- Six battery packs stand upright in a robot that bumps down stairs. This part lies under them, on a flat metal floor.
- Each pack has a foot of 62 x 112 mm, is 127 mm tall and weighs 1.4 kg. Together they cover 187 x 224.5 mm, with 4 mm corner radii.
- A fixed frame surrounds them, with an opening of 188.5 x 226 mm.
- Above, the hatch presses on the packs through foam that is 12 mm thick when free. The hatch's pressing faces are 139 mm above the floor, and the foam should end up squeezed by 3 to 5 mm.
- Packs are pulled up and out often; this part must stay behind.
- Damp and some dirt get in when the hatch is open.
- Needed: 300 a year.

Each pack should stand on its whole foot, so that no edge carries the knocks. One sheet under all six does that, and has no joints to line up.

Its outline is that of the pack block, 187 x 224.5 mm with 4 mm corners, which leaves 0.75 mm to the frame all round.

The height above settles the thickness. The room is 139 mm and a pack takes 127, so 12 mm remain for mat and foam together. A 4 mm mat leaves 8 mm for the foam, which squeezes it by 4 mm, the middle of its range.

EPDM stands damp and ageing. The mat is a plain flat shape, so a steel-rule die cuts it from 4 mm sheet. It is glued to the floor, so that a pack can't drag it up.

The model, in build123d:

```python
"""Battery mat. Each pack stands on it with its whole foot"""

import math
from build123d import *

def grid(xs, ys):
    return [(x, y) for x in xs for y in ys]


def both(size):
    return -size, size


PACK = (62, 112, 127)
PACK_GAP = 0.5
PACKS_X = -69
PACK_ROWS = both((PACK[1] + PACK_GAP) / 2)
PACKS = grid([PACKS_X + k * (PACK[0] + PACK_GAP) for k in (-1, 0, 1)], PACK_ROWS)
MAT_T = 4


def outline(*corners):
    """A sketch through corners (x, y) or (x, y, radius)."""
    with BuildSketch() as sketch:
        Polygon(*[c[:2] for c in corners], align=None)
        for radius in sorted({c[2] for c in corners if len(c) > 2}):
            fillet([v for v in sketch.vertices() if any(c[2:] == (radius,) and math.dist(c[:2], (v.X, v.Y)) < 1e-4 for c in corners)], radius)
    return sketch.sketch


def oblong(xs, ys, radius=0):
    corner = (radius,) if radius else ()
    return outline((xs[0], ys[0], *corner), (xs[1], ys[0], *corner), (xs[1], ys[1], *corner), (xs[0], ys[1], *corner))


def prism(sketch, z0, z1, at=Location(), mode=Mode.ADD):
    extrude(at * Pos(0, 0, z0) * sketch, amount=z1 - z0, dir=Plane(at).z_dir, mode=mode)


def round_packs(out, radius):
    """The outline that lies so far outside the six packs."""
    (x0, y0), (x1, y1) = PACKS[0], PACKS[-1]
    return oblong((x0 - PACK[0] / 2 - out, x1 + PACK[0] / 2 + out), (y0 - PACK[1] / 2 - out, y1 + PACK[1] / 2 + out), radius)


with BuildPart() as mat:
    prism(round_packs(0, 4), 0, MAT_T)

result = mat.part
```
